The robot's cast base has a round opening, 140 mm across, in its underside. Fitters reach the main reducer's screws through it. Once they are done it must be closed against dirt, and cables above may sag on to the closure. It need not seal. Round the opening lies a recess 171 across and 7 deep from the floor face, with four M4 threads, 8 deep, on a 156 circle in its seat. Nothing may stand below the floor face, because the base is bolted flat on a steel pedestal. We need 600 a year.

The job is a lid that carries almost nothing and stays inside a 7 mm recess. A flat disc does it.

- Laser-cut DC01 sheet, powder coated. At 600 a year a flat blank needs no press tool.
- 170 across: 0.5 mm free all round in the recess, and a 15 mm lap beyond the opening.
- 2 thick. An M4 cap head adds 4, so the heads end 1 mm above the floor face. A 3 mm plate would leave them flush with it.
- Four 4.5 holes on the 156 circle. They leave 4.75 mm of sheet to the rim.

There is no gasket and no bend, so either face can go up.

CAD program (build123d, mm):

```python
"""Bottom plate."""

import math
from collections import namedtuple
from build123d import *

CLEAR = {3: 3.4, 4: 4.5, 5: 5.5, 6: 6.6, 8: 9, 10: 11, 12: 13.5}
ON = (Align.CENTER, Align.CENTER, Align.MIN)
Panel = namedtuple("Panel", "corners holes flanges windows", defaults=[(), (), ()])  # sheet; a flange is (from, to, angle, Panel), to the left of its edge


def polar(radius, angle):
    return radius * math.cos(math.radians(angle)), radius * math.sin(math.radians(angle))


def circle(pcd, count, start=0):
    return [polar(pcd / 2, start + 360 * k / count) for k in range(count)]


def oblong(x0, x1, y0, y1, radius=0):
    return [(x0, y0, radius), (x1, y0, radius), (x1, y1, radius), (x0, y1, radius)]


def turns(corners):
    """Each corner (x, y, radius) of an outline with the ways in and out, and the angle between them."""
    for a, b, c in zip([corners[-1], *corners], corners, [*corners[1:], corners[0]]):
        u, v = Vector(b[0] - a[0], b[1] - a[1]).normalized(), Vector(c[0] - b[0], c[1] - b[1]).normalized()
        yield Vector(b[0], b[1]), b[2] if len(b) > 2 else 0, u, v, math.atan2(u.cross(v).Z, u.dot(v))


def arcs(corners):
    """Start, end and radius (negative: clockwise) of each rounded corner."""
    return [(at - u * (run := radius * math.tan(abs(angle) / 2)), at + v * run, math.copysign(radius, angle)) for at, radius, u, v, angle in turns(corners)]


def outline(corners):
    bends = arcs(corners)
    with BuildSketch(mode=Mode.PRIVATE) as shape:
        with BuildLine():
            for (start, end, radius), (following, _, _) in zip(bends, [*bends[1:], bends[0]]):
                if radius:
                    RadiusArc(start, end, -radius)
                if (following - end).length > 1e-6:
                    Line(end, following)
        make_face()
    face = shape.face()
    return face if face.normal_at().Z > 0 else -face


def folded(panel, thickness, radius, plane=Plane.XY):
    """A sheet with its flanges."""
    with BuildPart() as sheet:
        extrude(plane * outline(panel.corners), thickness)
        for x, y, d in panel.holes:
            with Locations(plane * Pos(x, y)):
                Cylinder(d / 2, thickness, align=ON, mode=Mode.SUBTRACT)
        for corners in panel.windows:
            extrude(plane * outline(corners), thickness, mode=Mode.SUBTRACT)
        for start, end, angle, flange in panel.flanges:
            a, b = plane.from_local_coords(start), plane.from_local_coords(end)
            edge, centre = Plane(a, b - a, plane.z_dir), thickness + radius if angle > 0 else -radius
            strip = Plane(a, edge.x_dir, -edge.y_dir) * outline(oblong(0, (b - a).length, 0, thickness))
            revolve(strip, Axis(a + edge.z_dir * centre, edge.x_dir * math.copysign(1, angle)), abs(angle))
            add(folded(flange, thickness, radius, Plane(edge.location * Pos(0, 0, centre) * Rot(angle, 0, 0) * Pos(0, 0, -centre))))
    return sheet.part


BOTTOM_D = 170
BOTTOM_T = 2
BOTTOM_HOLES = circle(156, 4, 45)
BOTTOM_PLATE = Panel(oblong(-BOTTOM_D / 2, BOTTOM_D / 2, -BOTTOM_D / 2, BOTTOM_D / 2, BOTTOM_D / 2), [(x, y, CLEAR[4]) for x, y in BOTTOM_HOLES])
panel = BOTTOM_PLATE
thickness = BOTTOM_T
radius = 0
plane = Plane.XY

with BuildPart() as sheet:
    extrude(plane * outline(panel.corners), thickness)
    for x, y, d in panel.holes:
        with Locations(plane * Pos(x, y)):
            Cylinder(d / 2, thickness, align=ON, mode=Mode.SUBTRACT)
    for corners in panel.windows:
        extrude(plane * outline(corners), thickness, mode=Mode.SUBTRACT)
    for start, end, angle, flange in panel.flanges:
        a, b = plane.from_local_coords(start), plane.from_local_coords(end)
        edge, centre = Plane(a, b - a, plane.z_dir), thickness + radius if angle > 0 else -radius
        strip = Plane(a, edge.x_dir, -edge.y_dir) * outline(oblong(0, (b - a).length, 0, thickness))
        revolve(strip, Axis(a + edge.z_dir * centre, edge.x_dir * math.copysign(1, angle)), abs(angle))
        add(folded(flange, thickness, radius, Plane(edge.location * Pos(0, 0, centre) * Rot(angle, 0, 0) * Pos(0, 0, -centre))))

result = sheet.part
```
